Between an air piston and three gripper jaws, this part turns axial motion into radial motion, both ways. The datum is the underside of its arms, jaws open.

- Jaws, 120° apart: T-slots at 35° to the centre line, inward as they rise. Head space 12.5 × 5 mm, neck 6.5 mm, lips 4 mm thick. The lips' bearing face passes 25 mm out at the datum.
- Travel: 14.3 mm down; the floor is 15 mm below, the cap 17 mm above.
- Entry from above: through a 57.2 mm opening and three slots, 12.5 mm wide, reaching 28 mm out.
- Bush: 14 mm bore, 15.5 to 30.5 mm below, with an O-ring at 28 mm.
- Piston: 14 mm socket, bottom 42.5 mm below; M6 screw from beneath.
- Thrust: at most 3,330 N up, 2,370 N down; one jaw may take it all.
- Play at the jaws must be small; 10 million cycles.

Sliding hooks and a sealed rod both need hard surfaces, so one piece of 16MnCr5 serves for both and needs no joint between them. The head and rod are turned, the arms and hooks milled. After case hardening the hook faces and rod are ground, and the rod is hard chromed.

The head is 54 mm across, so it passes the opening and slots, and 14 mm tall. Each arm is 12 mm wide. Its hook is 4.985 mm thick, 0.015 mm less than the slot, on a 5.5 mm neck. A lead-in at the foot helps it find the slot.

The rod is 13.985 mm in diameter, with a grinding relief under the arms and a taper at its end to enter the O-ring. The piston pulls it through an M6 thread: at most 2,370 N / 20.1 mm² = 118 MPa in the screw. That thread ends below the O-ring's track.

CAD program (build123d, mm):

```python
"""Wedge. Three hooked arms on the piston rod; its origin is on the arms' underside, the first arm along x"""

from math import cos, radians, sin, tan
from build123d import *

EDGE = 0.4
PITCH = {3: 0.5, 4: 0.7, 5: 0.8, 6: 1, 8: 1.25}
CORE = {3: 2.5, 4: 3.3, 5: 4.2, 6: 5, 8: 6.8}
RUN_OUT, DRILL_POINT = 2, 140  # pitches of plain hole under a thread; carbide drills
BORE_TOP = 58
LEAD_IN = 0.8
ROD_RAMP_ANGLE = 20
ROD_BORE = 14
BUSH_FLANGE = 6
PLAY = 0.015  # between ground or reamed faces: the hooks and the rod
WEDGE_ANGLE = 35
WEDGE_D, WEDGE_H, WEDGE_Z, WEDGE_FILLET, TIP_R = 54, 14, 82.5, 5.5, 1.5
HOOK_R, HOOK_W, HOOK_T, HOOK_NECK, HOOK_GROOVE = 25, 12, 5, 5.5, 4.5
ROD_D, ROD_RELIEF_W, ROD_RELIEF_D, ROD_THREAD, ROD_RAMP = ROD_BORE - PLAY, 2, 13.4, 11.5, 1.2
CROWN_Z = 57
ROD_SEAT = 12
WELL = CROWN_Z - BORE_TOP + BUSH_FLANGE
ROD_L = WEDGE_Z - CROWN_Z + WELL + ROD_SEAT
DOWN = (Align.CENTER, Align.CENTER, Align.MAX)
ROD_SLOPE = tan(radians(ROD_RAMP_ANGLE))


def outward(bearing):
    return Vector(cos(radians(bearing)), sin(radians(bearing)), 0)


def side(bearing, out, across=0, z=0):
    """An upright plane that looks outward along the bearing, with x to the right and y up."""
    along = outward(bearing + 90)
    return Plane(outward(bearing) * out + along * across + Vector(0, 0, z), x_dir=along, z_dir=outward(bearing))


def base(bearing, out, across=0):
    """A place on the plane of the arms' underside, looking down."""
    return Plane(side(bearing, out, across).origin, x_dir=outward(bearing), z_dir=(0, 0, -1))


def hook_plane(x, z):
    """The slanted plane through (x, 0, z) on which a hook pulls its jaw: y runs up the slope."""
    return Plane((x, 0, z), x_dir=(0, 1, 0), z_dir=(cos(radians(WEDGE_ANGLE)), 0, sin(radians(WEDGE_ANGLE))))


WEDGE_HOOK = hook_plane(HOOK_R, 0)


def point_length(d):
    return d / 2 / tan(radians(DRILL_POINT / 2))


def drilled(d, depth):
    """A blind hole with its drill point, at the current places."""
    Cylinder(d / 2, depth, align=DOWN, mode=Mode.SUBTRACT)
    with Locations((0, 0, -depth)):
        Cone(0, d / 2, point_length(d), align=DOWN, mode=Mode.SUBTRACT)


def tapped(m, thread, depth=None):
    """A metric thread in its drilled hole, at the current places."""
    Cylinder(m / 2, thread, align=DOWN, mode=Mode.SUBTRACT)
    drilled(CORE[m], depth or thread + RUN_OUT * PITCH[m])


def half_section(points):
    """A turned outline of (diameter, z), ready to revolve about z."""
    with BuildSketch(Plane.XZ) as section:
        with BuildLine():
            Polyline([(d / 2, z) for d, z in points], close=True)
        make_face()
    return section.sketch


with BuildPart() as cutter:
    # All that lies round a hook, seen along its slope; the hook's four edges are chamfered
    with BuildSketch(Plane(WEDGE_HOOK.origin, x_dir=WEDGE_HOOK.x_dir, z_dir=-WEDGE_HOOK.y_dir)):
        with Locations((0, -HOOK_GROOVE)):
            Rectangle(2 * HOOK_W, WEDGE_D / 2, align=(Align.CENTER, Align.MIN))
            Rectangle(HOOK_NECK, HOOK_GROOVE + HOOK_T / 2, align=(Align.CENTER, Align.MIN), mode=Mode.SUBTRACT)
        half_w, half_t = HOOK_W / 2 - EDGE, (HOOK_T - PLAY) / 2
        with Locations((0, HOOK_T / 2)):
            Polygon((half_w, -half_t), (half_w + half_t, 0), (half_w, half_t), (-half_w, half_t), (-half_w - half_t, 0), (-half_w, -half_t), mode=Mode.SUBTRACT)
    extrude(amount=WEDGE_D / 2, both=True)

with BuildPart() as wedge:
    with BuildSketch() as arms:
        with PolarLocations(WEDGE_D / 2, 3):
            Rectangle(WEDGE_D, HOOK_W)
        fillet(arms.vertices().sort_by_distance((0, 0, 0))[:3], WEDGE_FILLET)
        Circle(WEDGE_D / 2, mode=Mode.INTERSECT)
        fillet([v for v in arms.vertices() if Vector(v).length > WEDGE_D / 4 and abs(v.Y) > 1], TIP_R)
    extrude(amount=WEDGE_H)
    # The lead-in at the foot of the hooks, then the hooks
    revolve(half_section([(WEDGE_D - 2 * LEAD_IN, 0), (WEDGE_D + 2 * LEAD_IN, 0), (WEDGE_D + 2 * LEAD_IN, 2 * LEAD_IN)]), Axis.Z, mode=Mode.SUBTRACT)
    with PolarLocations(0, 3):
        add(cutter.part, mode=Mode.SUBTRACT)
    # Rod with a grinding relief and a lead-in for its seal; its thread ends below the seal's track
    revolve(half_section([
        (0, -ROD_L), (ROD_D - 2 * ROD_RAMP * ROD_SLOPE, -ROD_L), (ROD_D, ROD_RAMP - ROD_L),
        (ROD_D, -ROD_RELIEF_W), (ROD_RELIEF_D, -ROD_RELIEF_W), (ROD_RELIEF_D, 0), (0, 0)]), Axis.Z)
    with Locations(base(0, 0).offset(ROD_L)):
        tapped(6, ROD_THREAD)

result = wedge.part
```
